- Upper of two air pistons in a valve actuator. It takes the closing spring, carries a steel ring for a position sensor and stops the opening stroke.
- Datum: top end of the lower piston's rod, valve shut; 7.84 mm across with a 3 mm air bore. This part rests on it and is centred by it.
- Below: a fixed wall at −2.8 mm. Cylinder bore: 33.5 mm.
- Sensor ring: bore 14.8 mm, 1 mm thick, underside at +2.0. The spring on it has a 14.8 mm bore and pushes with up to 395 N.
- Cap, above: a fixed tube begins at +6.0, with a plastic guide for a 7.84 mm rod from 6.8 to 10.5. A smooth 8.2 mm bore follows from 10.8 to 15.9.
- Stop: a hollow screw at +15.4. Stroke 0.8 mm; 536 N on the stop at 6.2 bar.
- Air comes down through the screw. O-ring cord 1.5 mm.
- 3,000 a year.

The air has to pass through, so the whole part is bored 3 mm and turned in one piece from 6061-T6, then anodised.

Its underside has a socket, 7.92 mm wide and 2 mm deep, which drops over the lower rod. This centres the two pistons without a screw.

The piston is 33.2 mm across and 4 mm thick, from −2.0 to +2.0, so the sensor ring lies at its height and 0.8 mm stays free below. A 14.5 mm hub, 2.7 mm high, centres ring and spring. It ends 1.3 mm below the cap's tube when shut and 0.5 mm when open.

The 7.84 mm rod ends at +14.6, which leaves the 0.8 mm stroke to the screw. Its O-ring groove, centred at 12.4, stays in smooth bore throughout. Both grooves give 15% squeeze.

The stop's force and some 30 N of air on the rod's end pass the rod groove, the rod's thinnest section: 566 N / 18 mm² = 31 MPa, far below the alloy's yield.

CAD program (build123d, mm):

```python
"""Upper piston. Z points up; the brief's datum is at Z = 18.6 (ROD_JOINT)."""

from build123d import *

EDGE = 0.3  # broken edges
PLAY = 0.08
ROD_D, ROD_BORE = 7.84, 8.2  # the rod, and the cap's smooth bore; the plastic guide keeps them from rubbing
ROD_SOCKET_D, ROD_SOCKET_L = ROD_D + PLAY, 2  # the lower rod centres the upper piston
UP_BORE = 33.5
PISTON_PLAY = 0.3
UP_Z = 16.6
PISTON_T = 4
ROD_JOINT = UP_Z + ROD_SOCKET_L
ROD_TOP = 33.2
AIR_D = 3
GROOVE_W = 2
GLAND_DEPTH = 1.27
UP_ROD_SEAL = 31
TARGET_Z = UP_Z + PISTON_T
HUB_D = 14.5
HUB_H = 2.7
ON_BASE = (Align.CENTER, Align.CENTER, Align.MIN)


def disc(d, z0, z1, mode=Mode.ADD):
    """A round length on the axis of the piece being built."""
    with Locations((0, 0, z0)):
        Cylinder(d / 2, z1 - z0, align=ON_BASE, mode=mode)


def bore(d, z0, z1):
    disc(d, z0, z1, Mode.SUBTRACT)


def groove(inner, outer, z0, z1):
    ring = Face(Wire.make_circle(outer / 2), [Wire.make_circle(inner / 2)])
    extrude(Pos(0, 0, z0) * ring, z1 - z0, dir=(0, 0, 1), mode=Mode.SUBTRACT)


def rims(*places):
    """The round edges at each (diameter, height)."""
    return [e for e in edges().filter_by(GeomType.CIRCLE) for d, z in places
            if abs(e.radius - d / 2) < 0.001 and (e.arc_center - Vector(0, 0, z)).length < 0.001]


def seal_groove(sealed_bore, z):
    groove(sealed_bore - 2 * GLAND_DEPTH, sealed_bore, z - GROOVE_W / 2, z + GROOVE_W / 2)


with BuildPart() as piston:
    d = UP_BORE - PISTON_PLAY
    disc(d, UP_Z, TARGET_Z)
    disc(HUB_D, TARGET_Z, TARGET_Z + HUB_H)
    disc(ROD_D, TARGET_Z, ROD_TOP)
    bore(ROD_SOCKET_D, UP_Z, ROD_JOINT)
    chamfer(rims((d, UP_Z), (d, TARGET_Z), (HUB_D, TARGET_Z + HUB_H), (ROD_D, ROD_TOP), (ROD_SOCKET_D, UP_Z)), EDGE)
    seal_groove(UP_BORE, UP_Z + PISTON_T / 2)
    seal_groove(ROD_BORE, UP_ROD_SEAL)
    bore(AIR_D, UP_Z, ROD_TOP)

result = piston.part
```
